- Rear half of the cover round a robot's shin. Datum: middle of the ankle axis; x left, y rearward, z along the shin. The knee axis is at z 315.
- Inside, round both axes: joint bodies of 71 mm radius from x −52 to 54, with 5 mm high screw heads on their end faces out to 70.3 mm radius, and hubs of 60 mm radius out to x 60.
- Through the right flank pass outputs of 112 mm diameter, through the left flank stubs of 40 mm, both on the two axes.
- Neighbouring links swing past with their inner faces at x ±67.
- The frame's rear face is y 64, with M4 threads at x 18, z 100 and 215.
- The front cover's edge lies at y −0.3.
- It carries no load but knocks, and is in plain view.
- 50 a year.

A shallow tray 465 mm long, wanted fifty times a year, suits vacuum-formed ABS: one simple form, then trimming. About 3.2 mm of sheet is left after drawing.

The outside has a 75 mm radius round both axes, so the inside clears the joint bodies by 0.8 mm. The flanks start at x ±65, 2 mm from the swinging links and, inside, 1.8 mm from the hubs. They taper by 1 in 60, which still leaves 0.8 mm at the rear of the hubs, and the edges are rounded to 8 mm, so the cover comes off its form.

Two dimples with 45 degree sides bring the skin 7.8 mm down onto the frame's face, where M4 screws clamp it without spacers. Half-round cut-outs of 114 and 42 mm diameter leave 1 mm round outputs and stubs.

The model, in build123d:

```python
"""Shin cover rear."""

import math
from types import SimpleNamespace as Sizes
from build123d import *

SHIN = 315
INLAY = 1.8
SEAM = 0.3
DRAFT = 1 / 60
SHIN_R, SHIN_X, SHIN_PANEL = 75, 65, (39, 29, 269, 11)  # half width, bottom, top, corner radius
CLEAR = {2: 2.4, 2.5: 2.9, 3: 3.4, 4: 4.5, 5: 5.5, 6: 6.6, 8: 9, 10: 11}
BEARINGS = {"6803": (17, 26, 5), "6804": (20, 32, 7), "6805": (25, 37, 7), "6807": (35, 47, 7), "6907": (35, 55, 10)}
PLAY, TIGHT, PILOT_H, LEAD_IN = 0.04, 0.02, 2, 0.5
BOARD_T = 1.6
READING_GAP = 0.4
SENSOR_H = 0.9
COIL_GAP, CUP_WEB = 1, 4.3  # air round a winding head; the end cup's wall behind it, which takes the brake's screws
RING_GAP, RING_STEP = 0.6, 0.5  # from the output's magnet ring to the rotor; height of the tube's shoulder behind that ring


def module(size, **given):
    """Sizes of a strain-wave joint along its axis: the output face is z = 0, the motor lies below. rated: the reducer's limit for the average load."""
    m = Sizes(size=size, out_angles=(0, 45, 135, 180, 225, 315), **given)
    m.shaft, m.race, m.width = BEARINGS[m.bearing]
    m.seat = -m.gear - m.flange  # bears on the link
    m.cam = (2.5 - m.gear, round(2.5 - 0.6 * m.gear))  # wave generator
    m.lip = PILOT_H - m.gear - LEAD_IN - m.seal_w  # the shaft seal lies against it
    m.wall = m.lip - 1 - m.width  # back of the front bearing
    m.iron = (m.wall - 1 - m.stack, m.wall - 1)
    m.coils = (m.iron[0] - m.heads, m.iron[1] + m.heads)  # the winding heads reach over both bearings
    m.coil_d = (m.stator - 5, m.rotor + 4)
    m.groove_d = (m.coil_d[0] + 2 * COIL_GAP, m.coil_d[1] - 2 * COIL_GAP)  # for the heads, in housing and end cup
    m.grooves = (m.coils[0] - COIL_GAP, m.coils[1] + COIL_GAP)  # their floors
    m.floor = m.grooves[0] - CUP_WEB  # the brake stands on it
    m.rear = m.floor + m.width + 0.3  # end of the housing
    m.brake_end = m.floor - m.brake_l
    m.tracks = m.brake_end - 4  # face of both encoder rings
    m.shaft_end = m.brake_end - 2.1
    m.board = m.tracks - READING_GAP - SENSOR_H
    m.tube_end, m.tube_step, m.tube_seat = m.board - BOARD_T - 1, m.shaft_end - RING_GAP, m.tube[0] - 2 * RING_STEP
    m.tube_bush = m.tube[0] + (3 if m.tube[0] > 18 else 2)  # ISO 3547
    m.hub = m.shaft - 1 + 2 * TIGHT  # seats of the wave generator and the brake's disc
    m.spigot = m.body - (0.1 if m.body > 80 else PLAY)
    m.cup_pcd, m.lead_r, m.dowel_r = (m.stator + m.body) / 2, m.stator / 2 - 2.5, (m.pilot + m.out_pcd) / 4
    return m


M32 = module(32, outer=142, gear=43, front=15, ring_pcd=132, ring_m=5, ring_l=(45, 35), out_d=112, out_pcd=90, out_m=8, pilot=32, dowel=6, flange=8, body=120,
             stator=104, stack=24, heads=6, rotor=60, bearing="6807", seal=42, seal_w=4, nose=(30, 37, 4), tube=(25, 22), cup_m=4, cup_l=35, brake_d=90, brake_l=12, brake_pcd=76, brake_m=3,
             ratio=161, rated=280, peak=450, motor_nm=3.3, nm_per_amp=0.255, amps=16, wire=2.2, grams=dict(reducer=2600, stator=750, rotor=240, brake=450))
FRAME_WAIST = 64
STUB = Sizes(d=35, shoulder=40, flange=5, dish=(-56, -60), hollow=(26, 4), screw=6, cap_t=3)  # the harness turns in the hollow
SHIN_SCREWS, DIMPLE_D, SHIN_WALL = [(18, 100), (18, SHIN - 100)], 12, 3.2  # the wall is what is left of the drawn sheet
X, Y, Z = Vector(1, 0, 0), Vector(0, 1, 0), Vector(0, 0, 1)
CUT, KEEP = Mode.SUBTRACT, Mode.INTERSECT
FAR = 700


def rounded_wire(points):
    """Closed outline through (x, y) or (x, y, corner radius)."""
    ends = []
    for before, here, after in zip([points[-1], *points], points, [*points[1:], points[0]]):
        p = Vector(*here[:2])
        u, v = (Vector(*before[:2]) - p).normalized(), (Vector(*after[:2]) - p).normalized()
        radius, half = here[2] if len(here) > 2 else 0, math.acos(max(-1, min(1, u.dot(v)))) / 2
        run = radius / math.tan(half)
        ends.append((p + u * run, p + (u + v).normalized() * (radius / math.sin(half) - radius) if radius else None, p + v * run))
    edges = []
    for (start, middle, end), following in zip(ends, [*ends[1:], ends[0]]):
        if middle is not None:
            edges.append(Edge.make_three_point_arc(start, middle, end))
        if (following[0] - end).length > 1e-5:
            edges.append(Edge.make_line(end, following[0]))
    return Wire(edges)


def outline(points):
    return Face(rounded_wire(points))


def mirrored(half):
    """A whole outline from the points of its right half."""
    return [*half, *[(-p[0], *p[1:]) for p in reversed(half)]]


def oblong(u0, u1, v0, v1, radius=0):
    return outline([(u0, v0, radius), (u1, v0, radius), (u1, v1, radius), (u0, v1, radius)])


def prism(face, axis, start, end):
    """A face drawn in (y, z), (x, z) or (x, y), extruded along X, Y or Z."""
    plane = Plane.YZ.offset(start) if axis == X else Plane.XZ.offset(-start) if axis == Y else Plane.XY.offset(start)
    return Solid.extrude(face.moved(plane.location), axis * (end - start))


def pad(face, axis, start, end, mode=Mode.ADD):
    add(prism(face, axis, start, end), mode=mode)


def slab(x=(-FAR, FAR), y=(-FAR, FAR), z=(-FAR, FAR)):
    return prism(oblong(*sorted(x), *sorted(y)), Z, *sorted(z))


def rod(diameter, at, way, length):
    return Solid.make_cylinder(diameter / 2, length, Plane(at, z_dir=way))


def turned(profile, at=(0, 0, 0), way=Z):
    """Body of revolution through (diameter, z), (diameter, z, chamfer) or (diameter, z, -corner radius)."""
    points = []
    for before, here, after in zip([profile[-1], *profile], profile, [*profile[1:], profile[0]]):
        p, edge = Vector(here[0] / 2, here[1]), here[2] if len(here) > 2 else 0
        if edge > 0:
            points += [tuple(p + (Vector(q[0] / 2, q[1]) - p).normalized() * edge)[:2] for q in (before, after)]
        else:
            points.append((p.X, p.Y, -edge))
    solid = Solid.revolve(outline(points).moved(Plane.XZ.location), 360, Axis.Z)
    return solid.moved(Plane(at, z_dir=way).location)


def on(axis, level, spots):
    """Points on a face across the axis, from their (y, z), (x, z) or (x, y)."""
    return [Vector(level, u, v) if axis == X else Vector(u, level, v) if axis == Y else Vector(u, v, level) for u, v in spots]


def drill(spots, way, diameter, depth):
    add([rod(diameter, p, way, depth) for p in spots], mode=CUT)


def shin_skin(side, wall=0):
    """The front (-1) or rear (1) half."""
    flank = SHIN_X - wall
    with BuildPart() as skin:
        pad(oblong(wall - SHIN_R, SHIN_R - wall, wall - SHIN_R, SHIN + SHIN_R - wall, SHIN_R - wall), X, -FAR, FAR)
        pad(outline(mirrored([(flank + 100 * DRAFT, -100 * side), (flank - 100 * DRAFT, 100 * side)])), Z, -FAR, FAR, KEEP)
        fillet([edge for face in skin.faces().sort_by(Axis.X)[::len(skin.faces()) - 1] for edge in face.edges()], 8 - wall)
        add(slab(y=(side * (SEAM - wall / 3), side * FAR)), mode=KEEP)
    return skin.part


def shin_form(side, wall=0):
    """The outside of a formed cover, or the room in it. Its dimples reach down to the frame; those in front lie under the panel."""
    floor, level = DIMPLE_D + 0.8 * wall, SHIN_WALL - wall
    dimples = [turned([(0, level), (floor, level, -1 - wall), (floor + 24, level + 12), (0, level + 12)], p, Y * side) for p in on(Y, side * FRAME_WAIST, SHIN_SCREWS)]
    recess = Solid.make_loft([shin_panel(2 * SEAM + by * wall).outer_wire().moved(Plane.XZ.offset(SHIN_R - depth).location) for by, depth in ((-0.3, INLAY + wall), (1.2, wall - 0.5))])
    return shin_skin(side, wall).cut(*dimples, *[recess] * (side < 0))


SHIN_OPENINGS = {-1: M32.out_d + 2, 1: STUB.shoulder + 2}  # by flank


def shin_panel(by=0):
    half, bottom, top, radius = SHIN_PANEL
    return oblong(-half - by, half + by, bottom - by, top + by, radius + by)


side = 1

with BuildPart() as cover:
    add(shin_form(side) - shin_form(side, SHIN_WALL))
    for way, diameter in SHIN_OPENINGS.items():
        drill(on(X, 0, [(0, 0), (0, SHIN)]), X * way, diameter, SHIN_X + 1)
    drill(on(Y, side * (FRAME_WAIST - 1), SHIN_SCREWS), Y * side, CLEAR[4], SHIN_WALL + 2)

result = cover.part
```
